The tank of a spraying drone is closed by hand, often in wet gloves, on a neck with an M72 × 2 outside thread that runs 11 mm down from its top face, above a 73 mm flange that lies 15 mm below that face. The closure holds a soft sealing ring, 73 mm outside, 60 mm inside and 3 mm thick, squeezed by 0.9 mm on the top face, and a snap-in breather made for a 4 mm hole in a 4 mm wall, which lets in air as 1.2 litres a minute are sprayed. A deck edge 47 mm from the neck's axis must let it lift straight off; it meets crop chemicals and sun, and 200 are made a year.

Crop chemicals and a thread of 2 mm pitch suit HDPE. It must be black, stabilised with carbon black, because natural HDPE turns brittle in the sun. At 200 a year I turn it from rod rather than pay for a threaded mould.

The outside is 86 mm, 4 mm clear of the deck edge. The inside is 16 mm deep, so with the ring squeezed the skirt ends about 1 mm above the neck's flange and the ring, not the skirt, takes the closing force. Of the 11 mm thread, 8 mm engages: four turns.

Behind the thread is a groove 72.6 mm in diameter and 5 mm long. The 73 mm ring is bent past the thread and springs into it, so it stays in the cap.

Twelve milled flutes, 3.5 mm deep and 14 mm long, give gloved fingers a hold and leave 3.5 mm of wall outside the thread. The top is 4 mm thick with a 4 mm hole, as the breather needs.

CAD program (CadQuery, mm):

```python
"""Filler cap: z up from the skirt's open end; closed, the neck's top face lies at z = 13.9."""

import cadquery as cq

NECK_THREAD = 72
LID_D, LID_H, LID_DEPTH, LID_RELIEF, LID_VENT_D = 86, 20, 16, (72.6, 5), 4
FLUTES, FLUTE_R, FLUTE_DEPTH, FLUTE_H = 12, 7, 3.5, 14


def spun(*points):
    """Revolves a half section of (radius, z) about Z."""
    return cq.Workplane("XZ").polyline(points).close().revolve(360, (0, 0), (0, 1))


relief = LID_DEPTH - LID_RELIEF[1]
cap = spun((NECK_THREAD / 2, 0), (LID_D / 2, 0), (LID_D / 2, LID_H - 1.5), (LID_D / 2 - 1.5, LID_H), (LID_VENT_D / 2, LID_H), (LID_VENT_D / 2, LID_DEPTH),
           (LID_RELIEF[0] / 2, LID_DEPTH), (LID_RELIEF[0] / 2, relief), (NECK_THREAD / 2, relief))
flutes = (
    cq.Workplane("XY", origin=(0, 0, LID_H))
    .polarArray(LID_D / 2 + FLUTE_R - FLUTE_DEPTH, 0, 360, FLUTES)
    .circle(FLUTE_R)
    .extrude(-FLUTE_H)
)

result = cap.cut(flutes)
```
